This is the rear half of a handheld depth gauge's housing. It carries the cells and helps grip a metal stem. Millimetres; y runs from the gauge's foot, z outward from the seam.

- Seam outline: 28 wide at y 50.5, 65 at y 132, ending at y 161. Depth 14.
- Stem centred on the seam: barrel 15 across to y 53.7, then hexagon 18 across flats to y 77.1. An O-ring of 1.5 cord round the barrel is pressed between the neck's wall and the hexagon, y 52.5 to 53.7. The foot takes a 100 N sideways knock at y 0.
- Collar pocket: 24.1 across, y 45 to 50.5.
- Four AAA cells (10.5 x 44.5) side by side, centred on y 124.5, with 0.3 thick end contacts, a 0.7 pip at each plus end and a spring, 4.7 long in place, at each minus end.
- Flush door 45 x 58.5 x 1.5, from y 96, with two hooked tabs and a 12 wide latch.
- Screws 2.2 at (±12, 82) and (±26.4, 142).
- At the seam: strap eye on the −x side, neck 2.4, y 123; opposite, plug recess 8.5, y 125, z −2.5.
- Restrain two lead bundles, clear of the latch.
- 3,000 a year.

At 3,000 a year a mould pays for this much detail, so the shell is injection moulded ABS with 2 mm walls.

Four ribs, 1.2 mm thick and 6.5 mm apart, hold the hexagon; a solid block would sink. If only the outer two bear, the knock puts 100 × 75.5 / 19.5 = 387 N on the first, or 31 MPa over its 10.4 mm flat. A 24 mm spigot enters the collar.

The cell bay is sunk from outside. Its dividers are only 3 mm high, where the gap between two cells is still 1.3 mm and a 1.2 mm rib fits. T-shaped ribs leave slots of about 0.6 mm for the contacts, whose tags pass through the floor.

A lip 1.2 mm high locates the other half and stops short of the strap eye and plug, whose openings run to the seam and need no slides. Two forked clips grip the leads behind 0.15 mm beads, and a wall round the latch keeps them out of it.

The part in build123d (millimetres):

```python
"""Rear shell."""

from functools import cache
from itertools import accumulate, chain, pairwise
from math import copysign, cos, dist, radians, sin
from build123d import *

HALF, WALL, DRAFT, PLAY, SLIP = 14, 2, 1, 0.2, 0.05
NECK_Y, NECK_D, LENGTH, WIDTH, WIDEST_Y = 50.5, 28, 161, 65, 132
PLAN = [  # a point of the seam, and the point where the rounded side meets the flat face
    ((NECK_D / 2, NECK_Y), (0.5, NECK_Y)), ((15, 61), (2.5, 63.5)), ((18.5, 70.5), (8, 75.5)),
    ((23.5, 79), (15, 83.5)), ((27.5, 87.5), (20, 90.5)), ((30.5, 100), (23.5, 101)),
    ((32, 116), (25.5, 116.5)), ((WIDTH / 2, WIDEST_Y), (26, WIDEST_Y)), ((31.5, 146), (25.5, 145.5)),
    ((30.5, 153.5), (25, 152)), ((29, 157.5), (24, 154.5)), ((25.5, 159.5), (22, 155.5)),
    ((14, 160.5), (13, 156.5)), ((0, LENGTH), (0, 157))]
LIP_INSET, LIP_H, LIP_RUNS = 1.1, 1.2, ((61, 119), (136, 153))
SPIGOT_D, SPIGOT_L = 24, 5  # inside the collar
RIB, RIB_DRAFT = 1.2, 0.6
JACK_X = 29.5
JACK_Y = 125
JACK_Z = 2.5
JACK_NOSE_D = 5
PORT_D = 8.5
PORT_X = 31.4
EYE_X = 32.4
EYE_Y = 123
EYE_NECK_D = 2.4
EYE_NECK_L = 2.6
EYE_HEAD_D = 6
CASE_SCREWS = [(s * x, y) for x, y in ((12, 82), (26.4, 142)) for s in (-1, 1)]
CLEAR_D = 2.5
WELL_D = 4.8
WELL_FLOOR = 1.6
CELL_PITCH = 10.8
CELL_Z = 7
CELL_X = [(k - 1.5) * CELL_PITCH for k in range(4)]
BAY_Y, BAY_W, BAY_L, BAY_FLOOR = 124.5, 4 * CELL_PITCH, 50.5, 1.8
BAY_Y0, BAY_Y1 = BAY_Y - BAY_L / 2, BAY_Y + BAY_L / 2
BRIDGES, TERMINALS = [(-CELL_PITCH, BAY_Y1), (0, BAY_Y0), (CELL_PITCH, BAY_Y1)], [(x, BAY_Y0) for x in CELL_X[::3]]
CONTACT_SLOT, KEEPER_W, KEEPER_T, DIVIDER_L, DIVIDER_H = 0.6, 3.6, 1, 38, 3
DOOR_W = 45
DOOR_Y0 = 96
DOOR_Y1 = 154.5
DOOR_T = 1.5
DOOR_Z = HALF - DOOR_T
TAB_X, TAB_W, TAB_L, TAB_ROOM, NAIL_NOTCH = 12, 6, 1.6, 3.5, (12, 8)
LATCH_W = 12
LATCH_T = 1.35
LATCH_GAP = 2
BARB = 1.2
LATCH_Y = DOOR_Y0 - LATCH_GAP - LATCH_T
TAG_W = 2.6
COLLAR_Y = 37
PROUD = 1
BARREL_D = 15
ORING_ROOM = 1.2
FLANGE_Y, FLANGE_AF = NECK_Y + WALL + ORING_ROOM, 18
SADDLES = [56 + k * 6.5 for k in range(4)]
COIL_Y = 50
CHEEK = 0.8
CHAMBER = 3
WINDING_Y = [COIL_Y + CHEEK + k * (CHEEK + CHAMBER) for k in range(3)]
CORE_L = 8
CORE_Y = WINDING_Y[1] + (CHAMBER - CORE_L) / 2 - PROUD  # one of the lengths inside the stem that add up to STEM_END
FOLLOWER_Y = CORE_Y + CORE_L
FOLLOWER_L = 4
SPRING_Y = FOLLOWER_Y + FOLLOWER_L
SPRING_L = 10
CAP_Y = SPRING_Y + SPRING_L
CAP_L = 4
STEM_END = CAP_Y + CAP_L
GUARD_Y, GUARD_W = LATCH_Y - BARB - 1, LATCH_W + 2 * RIB + 5 * PLAY
SUPPLY_CLIP, SUPPLY_SEAT, SUPPLY_CLIP_L = (0, 110, 15), 1.5, 4  # long enough to pinch the twisted pair however it lies
PROBE_CLIP, PROBE_SEAT = (-5, 87.5, 10), 1.6  # tight on the five twisted leads
SEAT_H, CLIP_TOP, CLIP_BEAD, CLIP_MOUTH, CLIP_FLARE = 2.6, 2.8, 0.15, 0.8, 20


def both_sides(points):
    """The points of a right half, then their mirror images."""
    return [*points, *((-x, y) for x, y in reversed(points) if abs(x) > 1e-6)]


def disc(d, z0, z1, mode=Mode.ADD):
    """A round length on the axis of the piece that is being built."""
    with Locations((0, 0, (z0 + z1) / 2)):
        Cylinder(d / 2, z1 - z0, mode=mode)


def bore(d, z0, z1):
    disc(d, z0, z1, Mode.SUBTRACT)


def post(places, size, z0, z1, draft=DRAFT, radius=0):
    """Round or oblong posts of this size at z0, which widen by their draft toward z1."""
    with BuildPart(mode=Mode.PRIVATE) as posts:
        with BuildSketch(Plane.XY.offset(z0)), Locations(*places):
            if not isinstance(size, tuple):
                Circle(size / 2)
            elif radius:
                RectangleRounded(*size, radius)
            else:
                Rectangle(*size)
        extrude(amount=z1 - z0, taper=-draft)
    return posts.part


@cache
def hull(wall=0):
    """Half of the housing's form, or what lies a wall inside it."""
    stations = [0, *accumulate(dist(a, b) for a, b in pairwise(both_sides([seam for seam, _ in PLAN])))]
    outlines = []
    for angle in (0, 15, 30, 45, 60, 75, 88):
        rise = sin(radians(angle)) / sin(radians(88))
        share = 0.95 * (1 - cos(radians(angle))) + 0.05 * rise
        points = []
        for seam, flat in PLAN:
            inward = Vector(flat) - Vector(seam)
            point = Vector(seam) + inward.normalized() * (wall + (inward.length - wall) * share)
            points.append((point.X, point.Y))
        points = [(x, y, (HALF - wall) * rise) for x, y in both_sides(points)]
        side = Edge.make_spline(points, [(0, 1, 0), (0, -1, 0)], parameters=stations, scale=False)
        outlines.append(Wire([side, Edge.make_line(points[-1], points[0])]))
    return Solid.make_loft(outlines)


def lip(inset, z0, z1, longer=0):
    """The seam's outline, set in, from z0 to z1; it stays clear of jack and strap eye."""
    with BuildPart(mode=Mode.PRIVATE) as plug:
        extrude(hull(inset).faces().sort_by(Axis.Z)[0].moved(Pos(0, 0, z0)), z1 - z0, dir=(0, 0, 1))
        ends = [0, *chain(*LIP_RUNS), LENGTH + 1]
        for y0, y1 in zip(ends[::2], ends[1::2]):
            with Locations((0, (y0 + y1) / 2)):
                Box(WIDTH, y1 - y0 - 2 * longer, HALF, mode=Mode.SUBTRACT)
    return plug.part


def half_round(d, y0, y1):
    with BuildPart(mode=Mode.PRIVATE) as half:
        with BuildSketch(Plane.ZX.offset(y0)):
            Circle(d / 2)
        extrude(amount=y1 - y0)
        split(bisect_by=Plane.XY)
    return half.part


def notch(d, x0, x1, y, z):
    """An opening through a side wall, round about (y, z) and open toward the seam."""
    with BuildPart(mode=Mode.PRIVATE) as cutter:
        with BuildSketch(Plane.YZ.offset(x0)), Locations((y, z - d / 2)):
            SlotCenterToCenter(d, d, rotation=90)
        extrude(amount=x1 - x0)
    return cutter.part


@cache
def room():
    """The inside of a shell, with the saddles that close on the stem's hexagon without play."""
    with BuildPart(mode=Mode.PRIVATE) as saddles:
        add(post([(0, y) for y in SADDLES], (WIDTH, RIB), 0, HALF, RIB_DRAFT))
        with BuildSketch(Plane.XZ):
            RegularPolygon(FLANGE_AF / 2, 6, major_radius=False)
        extrude(amount=-STEM_END, mode=Mode.SUBTRACT)
    with BuildPart(mode=Mode.PRIVATE) as inside:
        add(hull(WALL))
        split(bisect_by=Plane(Pos(0, NECK_Y + WALL, FLANGE_AF / 2) * Rot(-90 - RIB_DRAFT, 0, 0)))
        add(saddles.part, mode=Mode.SUBTRACT)
    return inside.part


def eye_seat(side):
    """A flat inside the wall, which fills the strap eye's groove."""
    x = EYE_X - EYE_NECK_L + SLIP + WALL / 2
    return post([(side * x, EYE_Y)], (WALL, EYE_HEAD_D + 1), 0, HALF, RIB_DRAFT)


def open_neck_and_sides(side):
    """Cuts the seats of stem, jack and strap eye in the front (1) or rear (-1) shell."""
    add(half_round(SPIGOT_D - 2 * WALL, COLLAR_Y, NECK_Y), mode=Mode.SUBTRACT)
    add(half_round(BARREL_D + PLAY / 2, COLLAR_Y, FLANGE_Y), mode=Mode.SUBTRACT)
    add(notch(EYE_NECK_D, side * JACK_X, side * WIDTH, EYE_Y, 0), mode=Mode.SUBTRACT)
    # the jack's round recess runs straight on to the seam
    add(notch(PORT_D, -side * PORT_X, -side * WIDTH, JACK_Y, side * JACK_Z), mode=Mode.SUBTRACT)
    add(notch(JACK_NOSE_D + 2 * PLAY, -side * JACK_X, -side * WIDTH, JACK_Y, side * JACK_Z), mode=Mode.SUBTRACT)


def door_plate(grow, z0, z1):
    size = (DOOR_W + 2 * grow, DOOR_Y1 - DOOR_Y0 + 2 * grow)
    return post([(0, (DOOR_Y0 + DOOR_Y1) / 2)], size, z0, z1, 0, 2 + grow)


def nail_notch(grow, z0, z1):
    return post([(0, LATCH_Y)], tuple(size + 2 * grow for size in NAIL_NOTCH), z0, z1, DRAFT, 2 + grow)


@cache
def rear_form():
    """The rear shell as it looks from outside."""
    with BuildPart(mode=Mode.PRIVATE) as bay:
        add(post([(0, BAY_Y)], (BAY_W, BAY_L), BAY_FLOOR, HALF, RIB_DRAFT))  # four IEC R03 cells
        dividers = [(k * CELL_PITCH, BAY_Y) for k in (-1, 0, 1)]
        add(post(dividers, (RIB, DIVIDER_L), BAY_FLOOR + DIVIDER_H, 0), mode=Mode.SUBTRACT)
        for y, way, steps in ((BAY_Y0, 1, (-2, -1, 1, 2)), (BAY_Y1, -1, (-2, 0, 2))):  # T-ribs keep the contacts
            stems = [(k * CELL_PITCH, y) for k in steps]
            heads = [(x, y + way * (CONTACT_SLOT + KEEPER_T / 2)) for x, _ in stems]
            add(post(stems, (RIB, 2 * KEEPER_T), DOOR_Z, 0, RIB_DRAFT), mode=Mode.SUBTRACT)
            add(post(heads, (KEEPER_W, KEEPER_T), DOOR_Z, 0, RIB_DRAFT), mode=Mode.SUBTRACT)
    with BuildPart(mode=Mode.PRIVATE) as form:
        add(hull())
        add(half_round(SPIGOT_D, NECK_Y - SPIGOT_L, NECK_Y))
        add(door_plate(PLAY, DOOR_Z, HALF + 1), mode=Mode.SUBTRACT)
        add(nail_notch(0, DOOR_Z, HALF + 1), mode=Mode.SUBTRACT)
        add(bay.part, mode=Mode.SUBTRACT)
        add(post(CASE_SCREWS, WELL_D, WELL_FLOOR, HALF + 1), mode=Mode.SUBTRACT)
    return form.part


def wire_clip(at, seat, length, root_z, turn=0):
    """A forked rib: leads are pushed through its flared mouth and snap past two beads into the seat.

    Its place is given with x mirrored; z and root_z count from the shell's flat back toward the seam.
    """
    (x, y, z), throat = at, (seat - 2 * CLIP_BEAD, 2 * length)
    with BuildPart(mode=Mode.PRIVATE) as clip:
        add(post([(0, 0)], (seat + 2 * RIB, length), -CLIP_TOP, z - root_z, RIB_DRAFT))
        with BuildSketch(Plane.XZ):
            SlotOverall(SEAT_H, seat, rotation=90)
        extrude(amount=length, both=True, mode=Mode.SUBTRACT)
        add(post([(0, 0)], throat, 0, -CLIP_TOP, RIB_DRAFT), mode=Mode.SUBTRACT)
        add(post([(0, 0)], throat, CLIP_MOUTH - CLIP_TOP, -CLIP_TOP, CLIP_FLARE), mode=Mode.SUBTRACT)
    return Pos(-x, y, HALF - z) * Rot(0, 0, turn) * clip.part


tabs = [(s * TAB_X, DOOR_Y1 + PLAY) for s in (-1, 1)]
with BuildPart() as hollow:
    add(room())
    add(lip(WALL, -2 * LIP_H, 0))
    add(post([(0, BAY_Y)], (BAY_W + 2 * RIB, BAY_L + 2 * RIB), BAY_FLOOR - RIB, HALF, RIB_DRAFT, RIB), mode=Mode.SUBTRACT)
    add(door_plate(PLAY + RIB, DOOR_Z - RIB, HALF), mode=Mode.SUBTRACT)
    add(nail_notch(RIB, DOOR_Z - RIB, HALF), mode=Mode.SUBTRACT)
    cheeks = [(s * (GUARD_W - RIB) / 2, (GUARD_Y + BAY_Y0) / 2) for s in (-1, 1)]  # cheeks and guard keep the leads out of the latch
    add(post(cheeks, (RIB, BAY_Y0 - GUARD_Y), BAY_FLOOR - RIB, HALF, RIB_DRAFT), mode=Mode.SUBTRACT)
    add(post([(0, GUARD_Y - RIB / 2)], (GUARD_W, RIB), BAY_FLOOR - RIB, HALF, RIB_DRAFT), mode=Mode.SUBTRACT)
    add(eye_seat(-1), mode=Mode.SUBTRACT)
    add(post(CASE_SCREWS, WELL_D + 2 * RIB, 0, HALF), mode=Mode.SUBTRACT)
    add(post(CASE_SCREWS[2:], (2 * WELL_D, WELL_D + 2 * PLAY), 0, HALF), mode=Mode.SUBTRACT)  # the upper wells join bay and side walls
    add(post(tabs, (TAB_W + 2 * PLAY, 2 * (TAB_L + PLAY)), CELL_Z, HALF - WALL, 0))
    add(post([(x, y - TAB_ROOM / 2) for x, y in tabs], (TAB_W + 2 * PLAY, TAB_ROOM), CELL_Z, HALF, 0))
    add(post([(0, DOOR_Y0 - LATCH_GAP / 2)], (LATCH_W + 3 * PLAY, LATCH_GAP + 2 * LATCH_T + 4 * PLAY), CELL_Z, HALF + 1, 0))
with BuildPart() as shell:
    add(rear_form())
    add(lip(LIP_INSET, -LIP_H, 0))
    add(hollow.part, mode=Mode.SUBTRACT)
    open_neck_and_sides(-1)
    add(wire_clip(SUPPLY_CLIP, SUPPLY_SEAT, SUPPLY_CLIP_L, HALF - RIB))
    add(wire_clip(PROBE_CLIP, PROBE_SEAT, RIB, DOOR_T + PLAY, 90))
    with Locations(*CASE_SCREWS):
        bore(CLEAR_D, -1, WELL_FLOOR)
    slots = [(x, y + copysign(RIB / 2, BAY_Y - y)) for x, y in BRIDGES + TERMINALS]  # for the contacts' tags
    add(post(slots, (TAG_W + 3 * PLAY, RIB), 0, BAY_FLOOR, 0), mode=Mode.SUBTRACT)

result = shell.part
```
